An outdoor inspection robot has an open tub of welded aluminium sheet, and we need the frame that ties its rim together and carries everything above. From the tub's centre, x forward and y left: the side plates' outer faces are at y ±190, the end walls at x ±297, and two cross webs at x ±164. Drive units 96 mm wide are lowered in at x ±243 and reach out to y ±165; battery leads rise in the middle.

A deck screws on with M6 at (±303, ±200), (±130, ±200), (0, ±200) and (-303, ±62). A column's foot uses M6 at x 176 and 303, y ±62, and carries an 18 kg head centred 570 mm up, with jolts of 1 g. The front shell takes two horizontal M4 at x 370, y ±222, 4 mm below the top face. We make 100 a year.

The tub is welded aluminium, so the frame is 5052-H32, laser cut in one piece and welded on. One plate keeps all sixteen M6 positions in one plane.

A sideways jolt gives 18 x 9.81 x 0.57 = 100 N m. Over the foot's 124 mm pitch that pulls each of two screws with about 400 N. At 8 mm thick, an M6 has 1.3 diameters of thread, so no nuts are needed underneath.

Three openings leave side rails 34 mm wide, end bars of 18 that stand on the end walls, and beams of 32 over the webs. The beams are wide because the column's screws sit 12 mm from the web. The drive bays are 102 mm long, 3 mm clear at each end of a drive's flange.

Two tongues run out to x 370 and end 14 mm wide. Each is tapped M4, 10 deep, in its edge, with 2 mm of metal above and below the thread. Threads are cut after welding, so the heat can't shift them.

The part in FreeCAD (millimetres):

```python
"""Top frame. x and y run from the tub's centre, z from the ground; the plate lies at z 363 to 371."""

import FreeCAD as App
import Part
from FreeCAD import Vector

SKIN = 2
UPPER_FRONT = 362
STEP = 10  # the lower shell stands this far outside the upper one
COLLAR_X = UPPER_FRONT + STEP
LEDGE_Z = 375
COLLAR_SCREW_Y = 222
FOAM_GAP = 2
PLATE = 2
FRAME, FRAME_X, FRAME_Y, FRAME_RAIL = 8, 312, 210, 176
BEAM_X = 176
BEAM_W = 32
END_BAR_X = 303
MID_Z = LEDGE_Z
MID_UNDER = MID_Z - PLATE
FRAME_Z = MID_UNDER - FOAM_GAP - FRAME
RAIL_SCREW_Y, FOOT_Y = 200, 62
PITCH = {2: 0.4, 3: 0.5, 4: 0.7, 5: 0.8, 6: 1, 8: 1.25}
SIDES = (-1, 1)  # right, left
UP = Vector(0, 0, 1)
AHEAD = Vector(1, 0, 0)


def on(z, spots):
    """Places on a level face."""
    return [Vector(x, y, z) for x, y in spots]


def corners(x, y):
    return [(i * x, j * y) for i in SIDES for j in SIDES]


def outline(*points):
    """A polygon on the frame's underside."""
    places = on(FRAME_Z, points)
    return Part.Face(Part.makePolygon(places + places[:1]))


def rectangle(x0, x1, y0, y1, radius):
    """A block as thick as the frame, with rounded corners."""
    block = Part.makeBox(x1 - x0, y1 - y0, FRAME, Vector(x0, y0, FRAME_Z))
    upright = [e for e in block.Edges if e.BoundBox.ZLength > FRAME / 2]
    return block.makeFillet(radius, upright)


def holes(places, diameter, depth, out=UP):
    """Drills that go in against the direction out."""
    return [Part.makeCylinder(diameter / 2, depth, place, out * -1) for place in places]


def tapped(places, size, depth, out):
    """Blind threads, drilled three pitches deeper."""
    return (holes([place + out for place in places], size, depth + 1, out)
            + holes(places, size - PITCH[size], depth + 3 * PITCH[size], out))


COLLAR_SCREWS = [Vector(COLLAR_X - SKIN, side * COLLAR_SCREW_Y, FRAME_Z + FRAME / 2) for side in SIDES]
PILLARS = on(MID_Z, [(x, side * RAIL_SCREW_Y) for x in (-END_BAR_X, 0, END_BAR_X) for side in SIDES])
DECK_SCREWS = on(MID_Z, corners(130, RAIL_SCREW_Y) + [(-END_BAR_X, side * FOOT_Y) for side in SIDES])
FOOT_SCREWS = on(MID_Z, [(x, side * FOOT_Y) for x in (BEAM_X, END_BAR_X) for side in SIDES])


def frame_plan():
    """A bay for the battery and one for each pair of drives."""
    bay, end = BEAM_X - BEAM_W / 2, END_BAR_X - 9
    rim = rectangle(-FRAME_X, FRAME_X, -FRAME_Y, FRAME_Y, 10)
    return rim.cut([rectangle(x0, x1, -FRAME_RAIL, FRAME_RAIL, 6) for x0, x1 in ((-bay, bay), (bay + BEAM_W, end), (-end, -bay - BEAM_W))])


tip, y = COLLAR_X - SKIN, COLLAR_SCREW_Y
part = frame_plan()
for side in SIDES:
    ear = outline((FRAME_X - 60, side * FRAME_Y), (FRAME_X, side * (y + 7)), (tip, side * (y + 7)), (tip, side * (y - 7)), (FRAME_X, side * (FRAME_RAIL + 4)), (FRAME_X - 15, side * (FRAME_RAIL + 4)))
    part = part.fuse(ear.extrude(Vector(0, 0, FRAME))).removeSplitter()
part = part.cut(holes(PILLARS + DECK_SCREWS + FOOT_SCREWS, 6, 3 * FRAME))
part = part.cut(tapped(COLLAR_SCREWS, 4, 10, AHEAD))

result = part
Part.show(result)
```
